Four of these bars in each toy puppy, 400,000 a year in all, carry the push and pull of a crank to the lever of a leg. Both pins are 5 mm acetal, 35.04 mm apart, and turn in the bar through about 25° at the lever and full circles at the crank. Two bars share each crank pin, which gives each 2.2 mm of length. On the gearbox side, a 13 mm disc centred 3 mm off the crank pin turns just under the bar, and the lever pin has a screw with a 6.5 mm flange; between them 3 mm is free. A forced leg loads the bar with 50 N either way, about 90 times a minute at most.

Push is the harder case. The shared pin allows a bar only 2 mm thick, and a plain strip of 7 × 2 mm has a second moment of 4.7 mm⁴. In moist PA6, at about 1 GPa, it would buckle near π² × 1000 × 4.7 / 35² = 38 N, which is under the 50 N load.

A rib 1.6 mm wide and 2 mm high therefore runs along the gearbox side and raises the second moment to 16 mm⁴ over the middle 20 mm. It starts 10.5 mm from the crank pin, because the turning disc reaches 9.5 mm from there, and stops 5 mm short of the lever pin, clear of the screw's flange.

The eyes are 8.8 mm wide round 5.15 mm holes. In pull they leave 3.65 × 2 mm, which sees 7 MPa. PA6 runs well on acetal pins, and a flat injection moulding with one rib suits all four places.

The model, in FreeCAD:

```python
"""Leg link."""

import FreeCAD as App
import Part
from FreeCAD import Vector
from math import radians, sqrt, tan

Z = Vector(0, 0, 1)
DRAFT = 0.6
STUD_D = 5
SLIP = 0.15
LEG_Y = 38
THROW = 3
LEVER = 15
LINK_THICK = 2
LINK_LONG = sqrt(LEG_Y ** 2 - LEVER ** 2 + THROW ** 2)


def turned(profile):
    """A round body from its (radius, height) points."""
    points = [Vector(r, 0, z) for r, z in profile]
    return Part.Face(Part.makePolygon(points + points[:1])).revolve(Vector(0, 0, 0), Z, 360)


def block(x, y, z):
    """A block between pairs of limits; it widens by the draft toward its root at the top."""
    flare = (z[1] - z[0]) * tan(radians(DRAFT))
    wires = []
    for height, grow in ((z[0], 0), (z[1], flare)):
        x0, x1 = x[0] - grow, x[1] + grow
        y0, y1 = y[0] - grow, y[1] + grow
        wires.append(Part.makePolygon([
            Vector(x0, y0, height),
            Vector(x1, y0, height),
            Vector(x1, y1, height),
            Vector(x0, y1, height),
            Vector(x0, y0, height),
        ]))
    return Part.makeLoft(wires, True, True)


def about(middle, size):
    return middle - size / 2, middle + size / 2


def through_bore(d, low, high, lead=0.2):
    return turned([(0, low), (d / 2 + lead, low), (d / 2, low + lead), (d / 2, high - lead), (d / 2 + lead, high), (0, high)])


# a bar 7 wide that runs into a round eye of radius 4.4 at each end
low, high = about(0, 7)
neck = sqrt(4.4 ** 2 - high ** 2)
a = Vector(neck, low, 0)
b = Vector(LINK_LONG - neck, low, 0)
c = Vector(LINK_LONG - neck, high, 0)
d = Vector(neck, high, 0)
outline = Part.Wire([
    Part.LineSegment(a, b).toShape(),
    Part.Arc(b, Vector(LINK_LONG + 4.4, 0, 0), c).toShape(),
    Part.LineSegment(c, d).toShape(),
    Part.Arc(d, Vector(-4.4, 0, 0), a).toShape(),
])
link = Part.Face(outline).extrude(Z * LINK_THICK)
link = link.fuse(block((10.5, LINK_LONG - 5), about(0, 1.6), (-2, 0)))  # against buckling
link = link.removeSplitter()
for x in (0, LINK_LONG):
    link = link.cut(through_bore(STUD_D + SLIP, 0, LINK_THICK).translated(Vector(x, 0, 0)))

result = link
Part.show(result)
```
